At each end of a row of AA cells, the battery current has to leave a plastic bay and reach a soldered wire. Design the contact for that; the same part serves the plus end of the row and the minus end.

Its slot is 13 mm wide and 0.4 mm thick at the bottom, with 1.2 mm rails over the edges on the cell side. Heights are from the slot's floor: cell axis at 7.4 mm, closed door at 14.8 mm. The floor itself is 1.6 mm thick and has an opening 5 mm wide and 1.5 mm across, in line with the cell. The wire, 1.2 mm over its insulation, arrives beneath. At the minus end a coil spring with a 4.5 mm bore is soldered on. Expect 0.22 A, damp air and tugs on the wire during assembly. 40,000 a year.

The wire has to be soldered outside the bay, where the iron doesn't touch the slot that holds the contact. A tag 4 mm wide therefore runs down through the floor's opening and stands 2.4 mm out beneath it. A 1.5 mm hole just beyond the floor lets the wire be hooked in before soldering, so a tug doesn't rest on the solder alone.

The plate above is 12.6 mm wide and 14.6 mm high. Barbs widen it to 13.4 mm near the floor and bite 0.2 mm into each side of the slot.

One dimple, 1.2 mm high, lies on the cell's axis. At the plus end it touches the cell; at the minus end its 4.4 mm base centres the spring. That is what lets one part serve both ends.

It is stamped from 0.4 mm brass C260 in a progressive die and nickel plated, for clean contact in damp air. Nickel takes solder less readily than tin does, so the wire's joint and the spring's need an activated flux, and its residue is cleaned off, since it can corrode them in damp air.

The part in FreeCAD (millimetres):

```python
"""Terminal. The origin is on the cell's axis, at the plate's back; y points down to the slot's floor, at y = 7.4, and z toward the cell."""

import FreeCAD as App
import Part
from FreeCAD import Vector

CELL_PITCH = 15
CELL_Z = 0.4
BAY_FLOOR = 7.8
CONTACT_T = 0.4
CONTACT_H = 14.6
DIMPLE_D = 2
DIMPLE_H = 1.2
STEM_W = 2
BARB = 0.4
BARB_BITE = 0.2
TAG_W = 4
TAG_L = 4
CONTACT_HOLE = 1.5
TAG_Y = BAY_FLOOR - CELL_Z + TAG_L - 1.7


def contact_outline(cells):
    """Corners (x, y, radius) of a plate for one or two cells: a barb each side, and a solder tag on the single one."""
    half, foot = (cells * CELL_PITCH - STEM_W) / 2 + BARB_BITE, BAY_FLOOR - CELL_Z
    side = [(half - BARB, foot - CONTACT_H, 1), (half - BARB, foot - 4, 0), (half, foot - 3.7, 0), (half, foot - 2, 0), (half - 0.6, foot, 0.3)]
    if cells == 1:
        side += [(TAG_W / 2, foot, 0.3), (TAG_W / 2, foot + TAG_L, 1)]
    return side + [(-x, y, r) for x, y, r in side[::-1]]


cells = 1
hole_y = TAG_Y

outline = contact_outline(cells)
points = [Vector(x, y, 0) for x, y, radius in outline]
contact = Part.Face(Part.makePolygon(points + points[:1])).extrude(Vector(0, 0, CONTACT_T))
for x, y, radius in outline:
    if radius:
        middle = Vector(x, y, CONTACT_T / 2)
        corner = min(contact.Edges, key=lambda edge: edge.CenterOfMass.distanceToPoint(middle))
        contact = contact.makeFillet(radius, [corner])
contact = contact.cut(Part.makeCylinder(CONTACT_HOLE / 2, CONTACT_T, Vector(0, hole_y, 0)))

# a dimple meets a cell's plus, or centres a spring
dimple = Part.makeCone(DIMPLE_D / 2 + DIMPLE_H, DIMPLE_D / 2, DIMPLE_H)
contact = contact.fuse(dimple.translated(Vector(0, 0, CONTACT_T))).cut(dimple)

result = contact.removeSplitter()
Part.show(result)
```
